A sealed sensor needs 6,000 of these conductors a year, two in each, to bring picofarad signals from a ceramic disc to a circuit board. Heights count from the disc's back. The disc has metallised holes of 0.9 mm, 6 deep, at radius 6 in one place and radius 12 in the other; the conductor is brazed in and must stop short of the front face. A glass-sealed Kovar pin with a 0.9 mm bore runs from 8.9 to 20.9 mm up, at radius 9 in both places, and is welded shut round the conductor. The board lies from 36.4 to 38.0 mm up, with 1.0 mm holes for soldering. A spring presses the disc on its seat with 180 N and only friction holds it sideways, so the conductor should not push it when parts expand. No flux may enter the sensor.

Both holes in the disc lie 3 mm from their pin's radius, one inside and one outside. One shape therefore serves both, turned round.

It is 0.8 mm Kovar wire, the same metal as the pin, so the two weld by laser without flux. The wire enters the disc by 5.5 mm and stops 0.5 mm short of its face. It ends 1.2 mm beyond the board. Bare Kovar takes solder badly, so the wire is nickel plated.

The 3 mm offset is a jog of two 45° bends in the open space between disc and pin. It also makes the wire springy along its length: when parts expand, the jog flexes and the disc is hardly pushed. Both bends have a 1.6 mm radius on the wire's centre line, so one tool makes them. About 2.6 mm of straight wire is left below the pin, which lets the wire enter it square.

The part in OpenSCAD (millimetres):

```openscad
// Lead. Its jog keeps the feedthrough from pulling on the disc.
// z runs up toward the board, from 6.175 below the disc's back.

$fn = 96;

FOIL_T = 0.075;
RING_L = 18;
GAP = 0.1;
DISC_T = 6;
LID_T = 8;
SPIGOT_L = 3;
LEAD_D = 0.8;
LEAD_JOG = 3;
LEAD_ANGLE = 45;
LEAD_R = 1.6;
DISC_Z = FOIL_T + GAP;
LOCK_Z = DISC_Z + DISC_T + GAP;
LID_Z = FOIL_T + RING_L - SPIGOT_L;
LID_X = 0;  // outer face of the cover that carries the pins; the _X values run against z
FOIL_X = LID_X + LID_T + LID_Z;
SHEET_T = 1.5;
SPACER_L = 18;
BOARD_T = 1.6;
SIGNAL_X = LID_X - SHEET_T - SPACER_L - BOARD_T;
LEAD_START = DISC_Z + 0.5;
LEAD_BEND = LOCK_Z + 2.5;
LEAD_END = FOIL_X - SIGNAL_X + 1.2;

// Round wire through stations [x, z, tilt from the z axis towards +x]
module wire(path, d) {
    n = $fn;
    last = len(path) - 1;
    points = [
        for (p = path, i = [0 : n - 1])
            let (t = 360 * i / n, u = d / 2 * cos(t))
                [p[0] + u * cos(p[2]), d / 2 * sin(t), p[1] - u * sin(p[2])]
    ];
    sides = [
        for (k = [0 : last - 1], i = [0 : n - 1])
            let (j = (i + 1) % n, lo = k * n, hi = lo + n)
                each [[lo + i, hi + i, hi + j], [lo + i, hi + j, lo + j]]
    ];
    bottom = [for (i = [0 : n - 1]) i];
    top = [for (i = [n - 1 : -1 : 0]) last * n + i];
    polyhedron(points, concat([bottom], sides, [top]), convexity = 4);
}

module lead() {
    steps = 12;  // per bend
    tangent = LEAD_R * tan(LEAD_ANGLE / 2);
    low_z = LEAD_BEND - tangent;
    high_z = LEAD_BEND + LEAD_JOG / tan(LEAD_ANGLE) + tangent;

    wire(concat(
        [[0, LEAD_START, 0]],
        [for (i = [0 : steps])
            let (a = LEAD_ANGLE * i / steps)
                [LEAD_R * (1 - cos(a)), low_z + LEAD_R * sin(a), a]],
        [for (i = [steps : -1 : 0])
            let (a = LEAD_ANGLE * i / steps)
                [LEAD_JOG - LEAD_R * (1 - cos(a)), high_z - LEAD_R * sin(a), a]],
        [[LEAD_JOG, LEAD_END, 0]]
    ), LEAD_D);
}

lead();
```
